Twelve screws hold a robot's aluminium link arm to its shoulder reducer. Their recess is open to coolant and dust, and this part closes it.

Datum: floor of the seat in the hub, positive outward.

- Seat: Ø100 H7, 3 mm deep.
- Screw heads: Ø13, on an 80 mm circle, at 15° and every 30° from there. They end 0.9 mm below the datum.
- A conduit crosses the hub 18 mm above the datum.
- No screws can be placed in the rim of the seat.
- The cover must hold by itself while the arm swings, yet come off from outside, without marking the hub, when the reducer is serviced.
- 400 a year.

With no room for screws, the cap is held by its own rim. It is turned to 100.09 mm, which gives 0.055 to 0.09 mm of interference in the H7 seat. It is 6061, so it expands with the aluminium hub and keeps its grip when warm.

A slice of bar makes a plain disc 5 mm thick, with a low boss in the middle, 6.5 mm high in all and well under the conduit. A chamfer at the lower edge leads it into the seat, and a bevel sheds water outside.

A pressed disc offers nothing to pull on. Three M10 × 1 threads therefore go through it on a 76 mm circle, at 135°, −15° and −75°, each above a screw head. Long screws turned into them push against those heads and jack the cap out. In service short plugs close the threads.

The model, in build123d:

```python
"""Shoulder cap."""

import math
from dataclasses import dataclass
from build123d import *

LEAD = 0.5  # lead-in chamfers
PITCH = {3: 0.5, 4: 0.7, 5: 0.8, 6: 1, 8: 1.25, 10: 1.5, 12: 1.75, 16: 2}
FINE = {10: 1, 12: 1.5, 16: 1.5, 20: 1.5, 32: 1.5}  # plugs, glands and sockets
PX = (1, 0, 0)
NX = (-1, 0, 0)
PY = (0, 1, 0)
PZ = (0, 0, 1)


def at(x, y, z, way=PZ):
    """A place whose z axis points along way."""
    return Location(Plane((x, y, z), x_dir=PY if way in (PX, NX) else PX, z_dir=way))


def polar(radius, angle):
    return radius * math.cos(math.radians(angle)), radius * math.sin(math.radians(angle))


def round_of(place, pcd, angles):
    return [place * Pos(*polar(pcd / 2, a)) for a in angles]


@dataclass
class Cut:
    """A feature cut at each of its places; a place lies on the finished face and looks at the tool."""
    kind: str
    name: str
    places: list
    d: float = 0
    depth: float = 0
    stock: float = 0  # metal above the place
    open: float = 0  # diameter that is free already, or that stays
    size: tuple = ()  # length, width and corner radius of an oblong; radius, half angle and width of an arc about the place
    through: bool = False
    pitch: float = 0
    lead: bool = False
    point: float = 140  # of the drill

    def drilled(self):
        """Diameter and full depth of the drilled hole."""
        if self.kind == "tap":
            return round(self.d - self.pitch, 1), self.depth + (0 if self.through else 2.5 * self.pitch)
        return (self.d - 0.2, self.depth + (0 if self.through else 1)) if self.kind == "ream" else (self.d, self.depth)

    def room(self):
        if self.kind == "arc":
            return Solid.extrude(Pos(0, 0, -self.depth) * arc_slot(*self.size), (0, 0, self.depth + self.stock))
        if self.size:
            outline = Face(Wire.make_rect(*self.size[:2]))
            outline = outline.fillet_2d(self.size[2], outline.vertices())
            return Solid.extrude(Pos(0, 0, -self.depth) * outline, (0, 0, self.depth + self.stock))
        if self.kind == "back":
            return spun([(self.open, -self.depth), (self.d, -self.depth), (self.d, -self.depth - self.stock), (self.open, -self.depth - self.stock)])
        if self.lead:
            return spun([(0, 0), (self.d + 2 * LEAD, 0), (self.d, -LEAD), (self.d, -self.depth), (0, -self.depth)])
        points = [(0, self.stock), (self.d, self.stock), (self.d, -self.depth)]
        if self.kind in ("face", "pocket", "seat", "undercut") or self.through:
            return spun(points + [(0, -self.depth)])
        d, depth = self.drilled()
        return spun(points + ([(d, -self.depth), (d, -depth)] if d < self.d else []) + [(0, -depth - d / 2 / math.tan(math.radians(self.point / 2)))])


def tap(name, places, d, depth, through=False, fine=False, stock=0):
    return Cut("tap", name, places, d, depth, stock, through=through, pitch=(FINE if fine else PITCH)[d])


def machine(cuts):
    """Takes the features off the part that is being built."""
    if cuts:
        add([place * room for cut in cuts for room in [cut.room()] for place in cut.places], mode=Mode.SUBTRACT)


def spun(points):
    """A solid about z from (diameter, z) points."""
    return Solid.revolve(Face(Wire.make_polygon([(d / 2, 0, z) for d, z in points])), 360, Axis.Z)


@dataclass
class Turned:
    """Outside and bore as (diameter, z) points, both with z rising; every square outside corner is broken."""
    outside: list
    inside: list = ()
    edge: float = LEAD

    def outline(self):
        corners = [Vector(d / 2, z) for d, z in [*self.outside, *(self.inside or [(0, self.outside[0][1]), (0, self.outside[-1][1])])[::-1]]]
        points = []
        for before, corner, after in zip(corners[-1:] + corners, corners, corners[1:] + corners[:1]):
            a, b = corner - before, after - corner
            if self.edge and corner.X > 0 and a.normalized().cross(b.normalized()).Z > 0.999:
                edge = min(self.edge, 0.4 * a.length, 0.4 * b.length)
                points += [corner - a.normalized() * edge, corner + b.normalized() * edge]
            else:
                points.append(corner)
        return [(round(2 * p.X, 3), round(p.Y, 3)) for p in points]


def turn(profile, place=Location()):
    """Revolves the profile into the part that is being built."""
    with BuildSketch(Plane(place * Plane.XZ.location)) as half:
        Polygon(*[(d / 2, z) for d, z in profile.outline()], align=None)
    revolve(half.sketch, Axis(place))


def arc_slot(radius, half, width):
    """It lies across the x axis, and has round ends."""
    with BuildSketch() as slot:
        SlotArc(Edge.make_circle(radius, start_angle=-half, end_angle=half), width)
    return slot.sketch.face()


SHOULDER_CAP = 100


def hub_cap(d):
    return Turned([(d + 0.09, 0), (d + 0.09, 3.5), (d - 8, 5), (36, 5), (34, 6.5)])


SHOULDER_PLUGS = round_of(at(0, 0, 5), 76, (135, -15, -75))  # with the plugs out, screws in their threads jack the cap off the reducer's screws
SHOULDER_CAP_CUTS = [tap("Jacking threads", SHOULDER_PLUGS, 10, 5, through=True, fine=True)]
profile = hub_cap(SHOULDER_CAP)
cuts = SHOULDER_CAP_CUTS
groove = None

with BuildPart() as piece:
    turn(profile)
    if groove:
        floor, start, width = groove
        add(spun([(floor, start), (floor + 10, start), (floor + 10, start + width), (floor, start + width)]), mode=Mode.SUBTRACT)
    machine(cuts)

result = piece.part
```
